- Floor of the hand grip at the rear of a robot vacuum's container. It also backs up the mop plate beneath.
- Datum: robot centre, y to the rear, z from the floor.
- Grip recess: x ±27, from y 150 to the rear, open below. Its roof is at z 44, and fingers need 20 mm of height.
- Container's underside round it: z 11.5 out to radius 147, then rising by 0.34 per mm.
- Two bosses at (±32, 157): 5.6 across, faces at z 15, holes of 1.75, 8.3 deep.
- Mop plate: a 4 mm stud at (0, 165) whose top is at z 9.6.
- Load: 38 N up through that stud when the full robot is set down on its rear edge.
- Wet, and often touched. 60,000 a year.

The piece must bridge the open recess from below and carry a point load. I mould it in ABS as an open tray with a flat, 1.6 mm floor at z 9.7, just above the stud.

Its side walls follow the container's rising underside and stop 0.2 mm short of it. Two posts, 7.4 mm across, meet the container's bosses at z 15, so that an upward load presses on the bosses. With flat tops their front edges would run 0.26 mm into the sloping underside and the posts would not seat, so there they are bevelled to the same 0.2 mm gap. The stud lies 8 mm behind the screws, so the load also tips the tray about the bosses' rear edges. That pulls on each screw with 38 × 5.2 / 2.8 / 2 = 35 N, which 7.5 mm of thread holds.

Inside the recess, three ribs and a cross rib rise to z 20. That leaves 24 mm for the fingers. The middle rib runs right over the stud. If the cross rib alone takes the load over 65 mm, it sees 38 × 65 / 4 = 618 N mm. At 10.3 mm high and 1.3 mm thick on average, that is 27 MPa, which ABS carries.

Two 2.2 mm thread-forming screws enter the bosses from below, with their heads sunk to stay clear of the mop. The outer walls lean 3°, so the tray leaves its mould easily.

Each of the eight cells has a 6 mm hole through its floor. Without it, the four behind the cross rib would have no drain, and the middle two would hold water up to 8.7 mm deep. The four in front would have only the 0.2 mm slit under the container, which surface tension can close. Across such a hole, surface tension bears 4 × 0.072 / 0.006 = 48 Pa, or 4.9 mm of water. The floor's 1.6 mm and a drop hanging 3 mm below it use up 4.6 mm of that, so the cells all but empty. A 3 mm hole would leave some 7 mm standing.

The model, in CadQuery:

```python
"""Heel. The gridded tray under the container's grip."""

import math
import cadquery as cq

DRAFT = 0.6
CLEAR_S = 2.5
BOSS_S = 5
COVE_S = 0.7
REAR_R = 173.5
FLAT_R = 147
RISE = 0.34
BIN_FLOOR = 11.5
GRIP_X = 27
GRIP_Y = 150
HEEL_SCREWS = [(32, 157), (-32, 157)]
HEEL_DRAIN_D = 6  # a smaller hole would hold its water by surface tension
HEEL_DRAINS = [(x, y) for x in (-22.5, -7.5, 7.5, 22.5) for y in (154.5, 166)]  # one in each cell


def lean(height, draft=DRAFT):
    return abs(height) * math.tan(math.radians(draft))


def outline(corners, inset=0.0, z=0.0):
    """A closed sketch through corners (x, y, radius), moved inward by inset."""
    points = [cq.Vector(x, y, 0) for x, y, _ in corners]
    sketch = cq.Workplane("XY", origin=(0, 0, z))
    for i, corner in enumerate(corners):
        a = (points[i] - points[i - 1]).normalized()
        b = (points[(i + 1) % len(points)] - points[i]).normalized()
        turn = a.getAngle(b)
        tip = points[i] + cq.Vector(-a.y - b.y, a.x + b.x, 0) * (inset / (1 + a.dot(b)))
        r = corner[2] - inset
        run = r * math.tan(turn / 2)
        start, end = tip - a * run, tip + b * run
        mid = tip + (b - a).normalized() * (r / math.cos(turn / 2) - r)
        sketch = sketch.lineTo(start.x, start.y) if i else sketch.moveTo(start.x, start.y)
        sketch = sketch.threePointArc((mid.x, mid.y), (end.x, end.y))
    return sketch.close().val()


def prism(corners, z0, z1, inset=0.0, draft=DRAFT):
    """The sketch extruded from z0 to z1; it narrows on the way by the draft."""
    wires = [outline(corners, inset, z0), outline(corners, inset + lean(z1 - z0, draft), z1)]
    return cq.Workplane(obj=cq.Solid.makeLoft(wires, True))


def post(at, d, z0, z1):
    """A round boss or hole, d across at z0, that narrows toward z1."""
    return cq.Workplane(obj=cq.Solid.makeCone(
        d / 2, d / 2 - lean(z1 - z0), abs(z1 - z0), cq.Vector(*at, z0), cq.Vector(0, 0, z1 - z0)))


def rods(points, d, z0, z1):
    return cq.Workplane("XY", origin=(0, 0, z0)).pushPoints(points).circle(d / 2).extrude(z1 - z0)


def dish(z, top=45, flat=FLAT_R, reach=260):
    """All that lies above the belly's form at height z."""
    return (
        cq.Workplane("XZ")
        .polyline([(0, z), (flat, z), (reach, z + (reach - flat) * RISE), (reach, top + 40), (0, top + 40)])
        .close()
        .revolve(360, (0, 0, 0), (0, 1, 0))
    )


def heel_plan():
    half = [(37, 143.5, 3), (31, 171.5, 3), (12, REAR_R + 0.6, 60)]
    return half + [(-x, y, r) for x, y, r in reversed(half)]


low, floor = BIN_FLOOR - 1.8, BIN_FLOOR - 0.2
plan = heel_plan()
rib_xs, rib_y = (-15, 0, 15), 160


def in_cell_corner(edge):
    """The edges around each cell's floor and those up the sides of the ribs."""
    c = edge.Center()
    if abs(c.z - floor) < 0.01:
        return True
    by_rib = abs(c.y - rib_y) < 0.74 or any(abs(c.x - x) < 0.74 for x in rib_xs)
    return floor < c.z < 19.9 and by_rib


# tray with its grid of ribs
rib_plane = cq.Workplane("XY", origin=(0, rib_y, floor - 0.5))
rib_height = 21 - (floor - 0.5)
ribs = (
    rib_plane.pushPoints([(x, 0) for x in rib_xs]).rect(1.4, 40).extrude(rib_height, taper=DRAFT)
    .union(cq.Workplane("XY", origin=(0, rib_y, floor - 0.5)).rect(80, 1.4).extrude(rib_height, taper=DRAFT))
    .intersect(prism(plan, 20, low, 0.8, 3))
)
heel = (
    prism(plan, 20, low, 0, 3)
    .cut(prism(plan, 21, floor, 1.6, 3))
    .union(ribs)
    .edges()
    .filter(in_cell_corner)
    .fillet(COVE_S)
)

# screw posts, each with a fin
for p in HEEL_SCREWS:
    heel = heel.union(post(p, 7.4, 15, low))
fin_angle = math.radians(-35)
fin = (
    cq.Workplane(cq.Plane(
        origin=(*HEEL_SCREWS[0], 16),
        xDir=(math.cos(fin_angle), math.sin(fin_angle), 0),
        normal=(0, 0, -1),
    ))
    .center(5.5, 0)
    .rect(5, 1.4)
    .extrude(16 - low, taper=DRAFT)
)
heel = heel.union(fin).union(fin.mirror("YZ"))

# outside the recess all stays 0.2 under the container, the posts' front edges too
recess = (
    cq.Workplane("XY")
    .box(2 * (GRIP_X - 0.4), 180 - (GRIP_Y + 0.4), 30, centered=(True, False, False))
    .translate((0, GRIP_Y + 0.4, 0))
)
heel = heel.cut(dish(floor).cut(recess))

# screw holes and drains
heel = heel.cut(rods(HEEL_SCREWS, CLEAR_S, 5, 20))
for p in HEEL_SCREWS:
    heel = heel.cut(post(p, 4.8, 5, 13))
heel = heel.cut(rods(HEEL_SCREWS, BOSS_S + 1.2, 15, 25)).cut(rods(HEEL_DRAINS, HEEL_DRAIN_D, 5, 15))

result = heel
```
